Inside a micro servo, one flat part steadies the foot of the output shaft and ends its travel. In mm from the output axis; x positive toward the near end wall.

- Shaft journal 2.77 across, its lowest 0.1 chamfered; 100 N sideways at stall, slow swinging, greased.
- The output gear turns above. Its 5 hub rests on this part, which also takes thrust. Room from there down to the next wheel: 1.1.
- A lug under the gear, radius 2.3 to 3.7, 30 degrees wide, corners 0.2, points to +x at mid-travel. It must stop at 95 degrees each way, with 131 N.
- A pinion 3.24 across passes through at x -5.65.
- Supports: pillars at x -2.8, y beyond ±4.15; posts with 0.9 pegs at x -10.3, y ±3.4. The output axis overhangs them, so ribs of the case hold this part down from above, with 0.05 play, at x -2.8 and x -11.5, y beyond ±4.2.
- Case guides close in at y ±4.9, x 4.6 and x -11.7. Screw posts, radius 1.3, stand at x 4.3, y ±4.65.
- 200,000 a year.

Bearing, thrust face and end stops all lie in one plane, so a single stamping can do the three jobs. Hard phosphor bronze runs well against a steel journal and is strong enough for the stop's load.

At 0.8 mm thick it leaves 0.3 mm above the next wheel. The hole is reamed to 2.8 mm after stamping: 100 N on 2.8 x 0.7 mm is 51 MPa.

The stop is a slot from radius 2.2 to 3.8 mm over 220 degrees, which is 190 of travel plus the lug's own 30. The lug meets its end on about 1.0 x 0.8 mm, so 131 N gives 164 MPa. A ring 0.8 mm wide remains between slot and hole, as wide as the sheet is thick, so it can be punched.

A fork 3.7 mm wide clears the pinion. The outline, 16.3 x 9.8 mm, meets the case guides, which centre it; the 1.1 mm peg holes are loose and only keep it in place during assembly. The nose is notched round the screw posts.

CAD program (build123d, mm):

```python
"""Bearing plate, its underside on z = 0. Here x counts from the middle of the case, so the output axis stands at x = 5.7."""

import math
from build123d import *

LENGTH = 23
WIDTH = 12.2
WALL = 1
OUTPUT_X = 5.7
SCREW_X, SCREW_Y, POST_R = 10, 4.65, 1.3
STAGES = [(0.3, 7, 30, 0.8), (0.3, 8, 30, 0.8), (0.3, 8, 30, 1.2), (0.3, 8, 30, 2.7)]
MESH_SET = 0.05  # the pinion in the fork stands this much nearer the output axis than the gears' nominal centre distance
CENTRES = [module * (pinion + wheel) / 2 for module, pinion, wheel, _ in STAGES]
PIN_X = OUTPUT_X - CENTRES[3] + MESH_SET
PLATE_T, PLATE_W, PLATE_TAIL, PLATE_GAP, PLATE_R = 0.8, 9.8, -6, 0.2, 0.4
PLATE_NOSE = LENGTH / 2 - WALL - PLATE_GAP
JOURNAL_D, FORK_W = 2.8, 3.7  # the output's hole; the opening for the third pinion
TRAVEL, OVERTRAVEL = 90, 5  # degrees each way
LUG_R = (2.3, 3.7)
LUG_ANGLE = 30
LUG_CORNER = 0.2
LUG_PLAY = 0.1
PEG_X = -4.6
PEG_Y = 3.4
PEG_HOLE = 1.1
UP = (Align.CENTER, Align.CENTER, Align.MIN)


def level(z):
    return Plane.XY.offset(z)


def sector(z, inner, outer, angle):
    """Part of a ring about the origin, with its middle on +x: the stop lug, or the slot that it runs in."""
    with BuildSketch(level(z)) as ring:
        with BuildLine():
            arcs = [CenterArc((0, 0), radius, -angle / 2, angle) for radius in (inner, outer)]
            for end in (0, 1):
                Line(arcs[0] @ end, arcs[1] @ end)
        make_face()
        fillet(ring.vertices(), LUG_CORNER)
    return ring.sketch


def plate_outline():
    """The bearing plate's edge: a nose between the screw posts, and a fork round the third pinion."""
    post = POST_R + PLATE_GAP
    with BuildSketch() as outline:
        with Locations((PLATE_TAIL, 0)):
            Rectangle(PLATE_NOSE - PLATE_TAIL, PLATE_W, align=(Align.MIN, Align.CENTER))
        with Locations((LENGTH / 2, 0)), GridLocations(0, WIDTH, 1, 2):
            RectangleRounded(LENGTH - 2 * (SCREW_X - post), WIDTH - 2 * (SCREW_Y - post), POST_R, mode=Mode.SUBTRACT)
        with Locations((PIN_X + FORK_W / 2, 0)):
            SlotOverall(LENGTH, FORK_W, align=(Align.MAX, Align.CENTER), mode=Mode.SUBTRACT)
        fillet(outline.vertices().filter_by(lambda v: math.isclose(abs(v.Y), PLATE_W / 2) or math.isclose(v.X, PLATE_NOSE) or math.isclose(v.X, PLATE_TAIL)), PLATE_R)
    return outline.sketch


def stop_slot():
    return Pos(OUTPUT_X, 0) * sector(0, LUG_R[0] - LUG_PLAY, LUG_R[1] + LUG_PLAY, 2 * (TRAVEL + OVERTRAVEL) + LUG_ANGLE)


with BuildPart() as plate:
    extrude(plate_outline(), amount=PLATE_T)
    extrude(stop_slot(), amount=PLATE_T, dir=(0, 0, 1), mode=Mode.SUBTRACT)
    with Locations((OUTPUT_X, 0)):
        Cylinder(JOURNAL_D / 2, PLATE_T, align=UP, mode=Mode.SUBTRACT)
    with Locations((PEG_X, 0)), GridLocations(0, 2 * PEG_Y, 1, 2):
        Cylinder(PEG_HOLE / 2, PLATE_T, align=UP, mode=Mode.SUBTRACT)

result = plate.part
```
